- In a robot's hollow elbow, holds a cable bundle still, so that the moving loop beyond it always has the same length.
- It stands on a ledge with two M3 threads 9 mm apart, tapped through 7.5 mm.
- Datum: midway between these threads, on the ledge's face.
- The ledge ends 5 mm from the thread line, toward the middle of the elbow.
- The bundle is 14 mm square and runs parallel to the thread line. Its centre is 16 mm from that line, past the ledge's edge, and 38 mm below the face.
- A cable tie 3 mm wide and 1 mm thick goes round it.
- Allow 20 N sideways from the cables.
- Indoors, dry. 500 a year.

The bundle hangs below and beside the ledge, so an angle does the job: a foot on the ledge, and an upright that drops past its edge. The upright's back stands 9 mm from the screws, where the bundle's near side lies.

The angle is 18 mm wide and 45 mm high, with a 15 mm foot. A 6 × 2.4 mm slot lets the tie through. The tie closes over the free end, 13 mm further on, and presses the bundle flat against the upright.

The sheet is 1.52 mm thick. At the bend, 20 N × 38 mm over 18 × 1.52² / 6 = 6.9 mm³ gives 110 MPa, which mild steel bears.

DC01 is laser-cut with its slot and holes, bent once with an inside radius of one thickness, and zinc-plated. No tool is needed.

CAD program (CadQuery, mm):

```python
"""Elbow bracket, drawn upside down: the origin is midway between the screws on the foot's outer face, the ledge's face is at z = 1.52, the upright points to +z, and +y to the middle of the elbow."""

import cadquery as cq

CLEARANCE = {3: 3.4, 4: 4.5, 5: 5.5, 6: 6.6, 8: 9, 10: 11}
BRACKET, BRACKET_T, BRACKET_HOLES = (18, 15, 26), 1.52, 9  # width, foot, height
ELBOW_BRACKET_DROP = 19

BRACKET_BACK, BRACKET_SLOT = 9, (6, 2.4, 12.7)  # from the screws to the upright's back; the tie's slot and its height
ELBOW_BRACKET = (*BRACKET[:2], BRACKET[2] + ELBOW_BRACKET_DROP)
ELBOW_SLOT = (*BRACKET_SLOT[:2], BRACKET_SLOT[2] + ELBOW_BRACKET_DROP)


def make_bracket(sizes, slot):
    """An angle with two screw holes in its foot and a slot for a tie in its upright."""
    t, (width, foot, height) = BRACKET_T, sizes
    slot_length, slot_width, slot_height = slot
    return (
        cq.Workplane("YZ")
        .polyline([
            (BRACKET_BACK - foot, 0), (BRACKET_BACK, 0), (BRACKET_BACK, height),
            (BRACKET_BACK - t, height), (BRACKET_BACK - t, t), (BRACKET_BACK - foot, t),
        ])
        .close()
        .extrude(width / 2, both=True)
        .edges(cq.selectors.NearestToPointSelector((0, BRACKET_BACK - t, t)))
        .fillet(t)
        .edges(cq.selectors.NearestToPointSelector((0, BRACKET_BACK, 0)))
        .fillet(2 * t)
        .copyWorkplane(cq.Workplane("XY", origin=(0, 0, t)))
        .pushPoints([(-BRACKET_HOLES / 2, 0), (BRACKET_HOLES / 2, 0)])
        .hole(CLEARANCE[3])
        .copyWorkplane(cq.Workplane("XZ", origin=(0, 0, slot_height)))
        .slot2D(slot_length, slot_width)
        .cutBlind(-BRACKET_BACK)
    )


result = make_bracket(ELBOW_BRACKET, ELBOW_SLOT)
```
